This is the link between a loader's boom and a hanging stone clamp; everything below hangs on it, 6.7 kN at rest and 9.4 kN in jolts. Above, it goes on the boom's 30 mm cross pin, between cheeks 55 mm apart. Below, it holds a 20 mm swing pin, parallel to the first, on which the clamp's stem turns. The stem is 25 mm thick, and its square head reaches 25 mm from the pin to both sides and upward. The stem must swing 30° either way and then be stopped. The clamp's total height is limited, so the two pins should be within 80 mm of each other. Mud and rain are normal; 150 a year.

A block of 50 mm square S355 bar fits between the boom's cheeks and needs no welds, though everything hangs on it. It is sawn 122 mm long, bored 30.2, 20.2 and 12 mm, and slotted from below.

The slot is 26 mm wide, 1 mm more than the stem, which leaves two 12 mm cheeks. The swing stop is a 12 mm dowel, 50 mm long, pressed through both cheeks (25 + 6) / cos 30° = 35.8 mm straight above the swing pin; at 30° the flat top of the stem's head lands on it. The roof alone would be too weak a stop: at 30° a corner of the head stands 25 × (sin 30° + cos 30°) = 34.2 mm above the pin, and it peaks at 35.4 mm, at 45°, so with the roof at 34.2 mm, 1.2 mm of play, wear or crushed edge would let the stem swing past. The dowel reaches down to 29.8 mm, which gives 5.6 mm of overlap. The roof is at 36 mm, where it clears the corner and backs the dowel. The dowel's bore breaks into the roof, so it is made before the slot.

The bores are 67 mm apart, which leaves about 16 mm of solid steel between roof and boom pin, and 10 mm between dowel and boom pin. Beside the swing pin the cheeks keep 2 × 12 × 29.8 = 715 mm², or 13 N/mm² at 9.4 kN. That is low, which suits a part that wears in grit.

The model, in build123d:

```python
"""Boom clevis. Origin on the swing pin; the upper hole takes the carrier's 30 mm pin."""

import math
from build123d import *

FIT = 0.2  # play of a pin in its bore, on the diameter
SWING_Z, SWING_PIN, SWING_EYE, STEM_T, SWING = 1125, 20, 25, 25, 30
STOP_DOWEL = 12  # pressed in after slotting; the flat top of the stem's head lands on it
STOP_UP = (SWING_EYE + STOP_DOWEL / 2) / math.cos(math.radians(SWING))
SLOT_ROOF = 36  # clears the corner of the stem's head, which peaks at 35.4 mm
CLEVIS = 50
CLEVIS_BOTTOM = 1100
CLEVIS_TOP = 1222
CARRIER_PIN = 30
CARRIER_Z = 1192
WAYS = {"+X": (1, 0, 0), "-X": (-1, 0, 0), "+Y": (0, 1, 0), "-Y": (0, -1, 0), "+Z": (0, 0, 1), "-Z": (0, 0, -1)}
ACROSS = {"+X": "+Y", "-X": "-Y", "+Y": "-X", "-Y": "+X", "+Z": "+X", "-Z": "+X"}


def at(x=0, y=0, z=0, axis="+Z", across=None):
    """A place whose own z runs along axis; on a level axis its own y points up."""
    return Location(Plane((x, y, z), x_dir=WAYS[across or ACROSS[axis]], z_dir=WAYS[axis]))


def mirrored(half):
    """A whole outline from its right half."""
    return half + [(-p[0], *p[1:]) for p in reversed(half)]


def outline(points, radius=0):
    """A plate's outline; a third number rounds that corner, radius rounds the others."""
    with BuildSketch() as sketch:
        turn = sum(a[0] * b[1] - b[0] * a[1] for a, b in zip(points, points[1:] + points[:1]))
        Polygon(*[p[:2] for p in (points if turn > 0 else points[::-1])], align=None)
        for p in points:
            if corner := p[2] if len(p) > 2 else radius:
                fillet(sketch.vertices().sort_by_distance((p[0], p[1], 0))[0], corner)
    return sketch.sketch


def through(d, length, *places):
    """Cuts a hole that reaches half its length to either side of each place."""
    with Locations(*places):
        Cylinder(d / 2, length, mode=Mode.SUBTRACT)


CLEVIS_GAP = STEM_T + 1

with BuildPart() as part:
    with BuildSketch(Plane.XY.offset(CLEVIS_BOTTOM - SWING_Z)):
        RectangleRounded(CLEVIS, CLEVIS, 4)
    extrude(amount=CLEVIS_TOP - CLEVIS_BOTTOM)
    extrude(Plane.YZ * outline(mirrored([(CLEVIS_GAP / 2, -CLEVIS), (CLEVIS_GAP / 2, SLOT_ROOF)])), CLEVIS, both=True, mode=Mode.SUBTRACT)
    through(SWING_PIN + FIT, CLEVIS, at(axis="+Y"))
    through(CARRIER_PIN + FIT, CLEVIS, at(0, 0, CARRIER_Z - SWING_Z, "+Y"))
    through(STOP_DOWEL, CLEVIS, at(0, 0, STOP_UP, "+Y"))

result = part.part
```
